Fog leaves a chamber upwards through a round outlet, right above liquid that spits coarse drops. Something must stop the drops and let the fog by.

Take the outlet's axis and the underside of the chamber's lid as datum. The outlet's socket hangs 26 mm below the lid, 122 in outside diameter with a bore of 102. The liquid lies 162 mm below the lid. The chamber's front wall is 77 mm from the axis and its side walls are 109 mm away; towards the rear it is open. The part hangs from the lid, comes out with it, and may not pierce it.

About 150 m³/h of air passes, so the way round must not be tighter than the bore. The liquid contains disinfectant. One per machine, 400 machines a year.

Drops fly straight and fog follows the air, so a plate wider than the outlet sorts them. This one is 134 × 132 with round corners, at least 15 mm beyond the 102 bore on every side, and hangs 35 mm below the socket.

The air enters through a ring of π × 102 × 35 = 11,200 mm², against 8,170 in the bore. Towards the front wall 10 mm stays free; most of the fog comes from the sides and the rear.

Plate, two legs and their feet are one laser-cut piece of 1 mm 316 with four folds. The legs are 40 wide and stand 70 mm from the axis, clear of the socket. Their bends lie just outside the plate's edge, so they need no relief cuts. The feet turn outwards and are spot welded under the lid, which leaves it whole.

The model, in CadQuery:

```python
"""Splash plate. It hangs under the outlet: fog flows round it, and the liquid's coarse drops fall back.
x runs forward from the machine's rear wall, z up from the floor: the outlet's axis stands at x = 372, y = 0, and the lid's underside lies at z = 766."""

import cadquery as cq

SKIN = 1
GASKET_GAP = 2
PIPE_X = 372
TUB_TOP = 764
TUB_LIP = 20
TUB_LID_Z = TUB_TOP + GASKET_GAP
SPLASH, SPLASH_Z, SPLASH_LEG_Y, SPLASH_LEG_W = (134, 132), 705, 70, 40

y = SPLASH_LEG_Y

# Half of the bent strap, with inside radii of SKIN at its bends
strap = (
    cq.Workplane("YZ", origin=(PIPE_X, 0, 0))
    .moveTo(0, SPLASH_Z)
    .lineTo(y - SKIN, SPLASH_Z)
    .tangentArcPoint((SKIN, SKIN))
    .lineTo(y, TUB_LID_Z - 2 * SKIN)
    .tangentArcPoint((2 * SKIN, 2 * SKIN))
    .lineTo(y + TUB_LIP, TUB_LID_Z)
    .lineTo(y + TUB_LIP, TUB_LID_Z - SKIN)
    .lineTo(y + 2 * SKIN, TUB_LID_Z - SKIN)
    .tangentArcPoint((-SKIN, -SKIN))
    .lineTo(y + SKIN, SPLASH_Z + SKIN)
    .tangentArcPoint((-2 * SKIN, -2 * SKIN))
    .lineTo(0, SPLASH_Z - SKIN)
    .close()
    .extrude(SPLASH_LEG_W / 2, both=True)
    .mirror("XZ", union=True)
)

plate = (
    cq.Workplane("XY", origin=(PIPE_X, 0, SPLASH_Z))
    .rect(*SPLASH)
    .extrude(-SKIN)
    .edges("|Z")
    .fillet(20)
    .union(strap)
)

result = plate
```
